The last piece of a stacked two-pole switch closes the rear deck, and carries a small switch that lights a lamp in one position.

Datum: shaft axis, x right, y down; z back from the deck's open end, in mm.
- Deck rim 44 × 45, corners R4.6. Recesses 6.1 wide and 1.4 deep at (−17.6, 18.1) and (17.6, −18.1), with 3.5 screws through them, heads 6.6.
- The last cam ends in a 7 mm peg, round up to z 2.4, that needs a bearing here. Beyond that it has a flat on one side, sticks out to z 7.8 and works the small switch's lever.
- Small switch: 19.8 × 10.2 × 6.4, with two 2.35 holes at (−11.9, −2.6) and (−11.9, 6.9).
- Live terminals leave the deck sideways, to x −38 and 32. Their screws reach y ±16.2, and their ring lugs 17.1. They must not turn backward toward the steel case, whose wall is at z 23.
- 120 V, 30 A; 0 to 40 °C; 3,000 a year.

Everything here can grow from one flat floor, 2.4 mm thick, moulded in flame-retardant nylon with 30% glass.

Over the deck the floor follows the 44 × 45 mm rim. From there it runs on sideways to 82 mm, 38 mm high. That covers the terminals to 41 mm from the axis and their screws with almost 3 mm to spare, so it stands between them and the case and keeps the lugs from swinging back.

A 7.3 mm hole bears the cam's peg. Two spigots, 6 mm across and 1.2 mm long, centre the cap in the deck's recesses, and the screws pass through them in 3.7 mm holes.

The small switch needs no screws of its own. Two pins of 2.3 mm pass through its holes, and their ends are melted down to heads 4 mm across and 1 mm high. They are moulded about 3.3 mm longer than the switch is thick, which is the plastic that the heads take.

The model, in OpenSCAD:

```openscad
// Rear cap.

$fn = 96;
eps = 0.01;

DRAFT = 0.6;  // degrees, on moulded walls
STAKE_D = 2.3;
STAKE_HEAD = 4;
STAKE_H = 1;
TRAY = [44, 45];
TRAY_R = 4.6;
FLOOR = 2.4;
BEARING_PLAY = 0.3;
BARRIER = [82, 38];  // the floor runs on between the terminals and the case, and keeps the lugs from turning back
TIES = [[-17.6, 18.1], [17.6, -18.1]];
SPIGOT = 6;
SPIGOT_H = 1.2;
TIE_HOLE = 3.7;
PEG_D = 7;
MICRO = [19.8, 10.2, 6.4];
MICRO_PITCH = 9.5;
LEVER = [16, 0.3, 3.6];
LEVER_HINGE = [-8.6, 7.6];
LEVER_PRESSED = 3.4;
LEVER_TOUCH = 11;
MICRO_ANGLE = -90;

touch_y = (PEG_D + LEVER[1]) / 2;

function radians(degrees) = degrees * PI / 180;

module micro_place() {
    translate([0, 0, FLOOR])
        rotate(MICRO_ANGLE)
            translate([
                -LEVER_HINGE[0] - (LEVER_TOUCH * cos(LEVER_PRESSED) - touch_y * sin(LEVER_PRESSED)),
                -LEVER_HINGE[1] - (LEVER_TOUCH * sin(LEVER_PRESSED) + touch_y * cos(LEVER_PRESSED)),
                0
            ])
                children();
}

// A pin that passes through a piece, drawn with its end already melted down to a head; it is moulded straight and longer.
module stake(grip) {
    rotate_extrude()
        polygon([
            [0, -eps],
            [STAKE_D / 2, -eps],
            [STAKE_D / 2, 0],
            [STAKE_D / 2 - grip * radians(DRAFT), grip],
            [STAKE_HEAD / 2, grip],
            [STAKE_HEAD / 2, grip + STAKE_H],
            [0, grip + STAKE_H]
        ]);
}

module rounded_rect(size, r) {
    offset(r = r)
        square([size[0] - 2 * r, size[1] - 2 * r], center = true);
}

module tray_floor(bore) {
    linear_extrude(FLOOR)
        difference() {
            union() {
                rounded_rect(TRAY, TRAY_R);
                rounded_rect(BARRIER, TRAY_R);
            }
            circle(d = bore);
        }
}

// The cap's spigots sit in the deck's recesses, and the screws pass through them.
module tie_holes(d, height) {
    difference() {
        union() {
            children();
            for (p = TIES)
                translate([p[0], p[1], -SPIGOT_H])
                    cylinder(d = SPIGOT, h = SPIGOT_H + eps);
        }
        for (p = TIES)
            translate(p)
                rotate_extrude()
                    polygon([
                        [0, -SPIGOT_H - eps],
                        [d / 2, -SPIGOT_H - eps],
                        [d / 2, 0],
                        [d / 2 + (height + eps) * radians(DRAFT), height + eps],
                        [0, height + eps]
                    ]);
    }
}

// Closes the last deck, bears its cam and carries the lamp switch
module cap() {
    tie_holes(TIE_HOLE, FLOOR)
        tray_floor(PEG_D + BEARING_PLAY);
    micro_place()
        for (x = [-MICRO_PITCH / 2, MICRO_PITCH / 2])
            translate([x, 0, 0])
                stake(MICRO[2]);
}

cap();
```
